At the tail of a small quadcopter, one piece holds the video antenna and a satellite receiver. Distances are in mm from the floor plate's top, midway between the last two posts.

- The posts stand 14.5 to each side and are 28 high, 6 across at a collar 5.5 long on each end and 5 between. The roof plate on top ends 5.3 behind them; between them it has a notch 20.6 wide, open to the rear, that starts 4.7 ahead of them and passes the battery's lead.
- The antenna screws into a 1/4-36 SMA bulkhead socket, which needs a 6.5 hole and room for its nut and lead.
- The receiver is 18 × 18 × 6. Some users fit a smaller one.
- The battery's lead comes down between the posts and must have room.
- The rear propellers' blades come within 25 of the middle line.
- A hand may press down on the rear end with 50 N; the piece may bend but not break.
- It should need no screws of its own.
- 300 a year.

Bending without breaking points to TPU, and moulding suits a piece with this many pockets.

Two sleeves with 5.9 bores push over the 6 mm posts. Floor and roof then shut the piece in, so it needs no screws.

Behind the posts a deck slopes down at about 28°, from 28 high to 11 at the rear end, 36.5 back. The deck is 2.5 thick and has the 6.5 hole for the socket. Below it the front is open, which gives room for the nut and both leads.

Behind the socket a pocket opens upward. The receiver lies on its ramp between two lips about 17.2 apart, which pinch it. Two slots take a cable tie for a smaller one.

The body narrows to under 23 wide at the back, so at rest it stands over 13 from the blades. The space under the ramp is hollowed to thin the walls, but a few thick spots may sink.

The model, in CadQuery:

```python
"""Tail mount. About the middle of the last pair of posts: a sloping deck for the antenna socket, and a pocket behind it."""

import math
import cadquery as cq

POST_L = 28
POSTS = [(14, -115), (15, -69), (14.5, 4.5), (14.5, 37)]
POST_D = 6
TAIL_X = 18
LEAD_IN = 0.4
DRAFT, TAPER = 1, 0.2  # degrees, and millimetres over a wall of the tail mount
SLEEVE_D, SLEEVE_BORE = 8.5, POST_D - 0.1  # a sleeve is pushed over the post's collars with about 30 N
TAIL_L, TAIL_BASE, TAIL_END_H, TAIL_END_R, TAIL_FLAT, TAIL_WALL, TAIL_ROOF = 36.5, 3.6, 11, 1.5, 4, 1.6, 2.5
TAIL_PLAN = [(15, 0, 0), (11.6, 20, 20), (11.3, TAIL_L, 1.5)]
TAIL_FRONT, TAIL_ROOM_X, TAIL_BULKHEAD, TAIL_FLOOR = 5, 9.8, 16, 5.9
TAIL_NOTCH = [(4.6, 7), (1.8, 17.5)]
TAIL_RAMP, TAIL_RAMP_W, TAIL_LEAD_SLOT = (20.5, 28), 14.6, (2.6, 2)  # ramp: height at its head, y of its foot
TAIL_HOLLOW = (12.8, 24.8)  # under the ramp: height at its mouth, y of its end
TAIL_RIB = (6, 3, 1.8)  # root width, tip width, depth
RECEIVER_W, RECEIVER_GRIP = 18, 0.4  # an 18 x 18 x 6 satellite receiver lies on the ramp, pinched so far by a lip on each side
TAIL_LIP = (24, 26, 28.5)  # y of its front, of its crest's end and of its run-out
TAIL_TIE = (1.6, 3)  # slots beside the ramp take a 2.5 cable tie round a smaller receiver
SMA_D, SMA_Y, SMA_TIE_X, SMA_TIE = 6.5, 11.5, 6.3, (2.4, 1.4)  # SMA bulkhead socket, 1/4-36


def flipped(corners):
    return [(-c[0], *c[1:]) for c in reversed(corners)]


def whole(half):
    """The right half's corners, then the left half's."""
    return half + flipped([c for c in half if c[0]])


def both(points):
    return [(side * x, y) for x, y in points for side in (1, -1)]


def drafted(profile, height, draft):
    """Horizontal polygons extruded with sharp corners, narrowing by the draft in degrees."""
    inset = abs(height) * math.tan(math.radians(draft))
    solids = []
    for wire in profile.vals():
        end = wire.offset2D(-inset, "intersection")[0].translate(cq.Vector(0, 0, height))
        solids.append(cq.Solid.makeLoft([wire, end]))
    return cq.Workplane().newObject(solids)


def sleeve_bore():
    """The way of a post through a sleeve, with a lead-in at the foot. It grips, so it has no draft."""
    r = SLEEVE_BORE / 2
    return (
        cq.Workplane("XZ")
        .polyline([(0, 0), (r + LEAD_IN, 0), (r, LEAD_IN), (r, POST_L), (0, POST_L)])
        .close()
        .revolve(360, (0, 0), (0, 1))
    )


TAIL_SLOPE = math.atan2(POST_L - TAIL_END_H, TAIL_L - TAIL_FLAT)
POCKET_FRONT, POCKET_BACK = TAIL_BULKHEAD + TAIL_WALL, TAIL_L - TAIL_WALL
TAIL_SLEEVES = both([(POSTS[3][0], 0)])


def tail_deck(y):
    return POST_L - (y - TAIL_FLAT) * math.tan(TAIL_SLOPE)


def tail_room():
    """Open to the front: room for the battery lead and the socket's nut, and the hollow under the ramp"""
    ceiling = lambda y: tail_deck(y) - TAIL_ROOF / math.cos(TAIL_SLOPE)
    mouth_x, notch_y = POSTS[3][0] - SLEEVE_D / 2, TAIL_NOTCH[0][1]
    room = (
        cq.Workplane("YZ", origin=(-mouth_x, 0, 0))
        .polyline([(0, 0), (notch_y, 0), (notch_y, TAIL_FLOOR - TAPER), (TAIL_BULKHEAD, TAIL_FLOOR), (TAIL_BULKHEAD, ceiling(TAIL_BULKHEAD)),
                   (TAIL_FRONT, ceiling(TAIL_FRONT)), (TAIL_FRONT, POST_L), (0, POST_L)])
        .close()
        .extrude(2 * mouth_x)
    )
    plan = cq.Workplane("XY").polyline(whole([(mouth_x, 0), (TAIL_ROOM_X, TAIL_BULKHEAD)])).close().extrude(POST_L)
    # the notch for the antenna's lead
    notch = cq.Workplane("XY").polyline(whole(TAIL_NOTCH)).close().extrude(TAIL_FLOOR + TAPER)
    hollow = cq.Solid.makeLoft([
        cq.Workplane("XZ", origin=(0, y, TAIL_FLOOR + inset + height / 2))
        .rect(TAIL_RAMP_W - 2 * (TAIL_WALL + inset), height)
        .val()
        for y, inset, height in ((TAIL_BULKHEAD, 0, TAIL_HOLLOW[0]), (TAIL_HOLLOW[1], TAPER, TAIL_WALL))
    ])
    return room.intersect(plan).union(notch).union(cq.Workplane(obj=hollow))


def tail_pocket():
    """Open to the top: the receiver's pocket with its ramp, lips, rib and slots, and the socket's hole with its tie slots."""
    root_w, tip_w, depth = TAIL_RIB
    wall_x, lip_x = TAIL_ROOM_X - TAPER, RECEIVER_W / 2 - RECEIVER_GRIP
    front, crest, run_out = TAIL_LIP
    below_deck = tail_deck(SMA_Y) - 2 * TAIL_ROOF
    corners = whole([(wall_x, POCKET_FRONT), (wall_x, front), (lip_x, front), (lip_x, crest), (wall_x, run_out),
                     (wall_x, POCKET_BACK), (root_w / 2, POCKET_BACK), (tip_w / 2, POCKET_BACK - depth)])
    floor = cq.Wire.makePolygon([cq.Vector(x, y, TAIL_FLOOR) for x, y in corners], close=True)
    pocket = drafted(cq.Workplane(obj=floor), POST_L - TAIL_FLOOR, -DRAFT / 2)
    ramp = cq.Solid.makeLoft([
        cq.Workplane("XY", origin=(0, end / 2, z)).rect(TAIL_RAMP_W - 2 * inset, end).val()
        for z, inset, end in ((TAIL_FLOOR, 0, TAIL_RAMP[1]), (TAIL_RAMP[0], TAPER, POCKET_FRONT))
    ])
    ties = (
        cq.Workplane("XY", origin=(0, 0, TAIL_FLOOR))
        .pushPoints(both([((wall_x + TAIL_RAMP_W / 2) / 2, POCKET_FRONT + LEAD_IN + TAIL_TIE[1] / 2)]))
        .rect(*TAIL_TIE)
    )
    lead_slot = cq.Workplane("XY", origin=(0, POCKET_FRONT + TAIL_LEAD_SLOT[1] / 2, TAIL_RAMP[0])).rect(*TAIL_LEAD_SLOT)
    socket_h = POST_L - below_deck
    socket = cq.Solid.makeCone(
        SMA_D / 2, SMA_D / 2 + socket_h * math.tan(math.radians(DRAFT / 2)), socket_h, cq.Vector(0, SMA_Y, below_deck)
    )
    socket_ties = cq.Workplane("XY", origin=(0, 0, below_deck)).pushPoints(both([(SMA_TIE_X, SMA_Y)])).rect(*SMA_TIE)
    return (
        pocket.cut(cq.Workplane(obj=ramp))
        .union(drafted(ties, TAIL_BASE - TAIL_FLOOR, DRAFT))
        .union(drafted(lead_slot, (TAIL_FLOOR - TAIL_RAMP[0]) / 2, DRAFT))
        .union(cq.Workplane(obj=socket))
        .union(drafted(socket_ties, socket_h, -DRAFT / 2))
    )


rise = TAIL_L * math.tan(math.radians(DRAFT / 2))
side = (
    cq.Workplane("YZ", origin=(-TAIL_X, 0, 0))
    .polyline([(0, TAIL_BASE), (TAIL_L, TAIL_BASE + rise), (TAIL_L, TAIL_END_H), (TAIL_FLAT, POST_L), (0, POST_L)])
    .close()
    .extrude(2 * TAIL_X)
    .edges("|X and >Y")
    .fillet(TAIL_END_R)
)
mount = (
    cq.Workplane("XY")
    .polyline([c[:2] for c in whole(TAIL_PLAN)])
    .close()
    .extrude(POST_L)
    .edges("|Z and (not <Y) and (not >Y)")
    .fillet(TAIL_PLAN[1][2])
    .edges("|Z and >Y")
    .fillet(TAIL_PLAN[2][2])
    .intersect(side)
    .cut(tail_room())
    .cut(tail_pocket())
    .union(cq.Workplane("XY").pushPoints(TAIL_SLEEVES).circle(SLEEVE_D / 2).extrude(POST_L))
)
for x, y in TAIL_SLEEVES:
    mount = mount.cut(sleeve_bore().translate((x, y, 0)))

result = mount
```
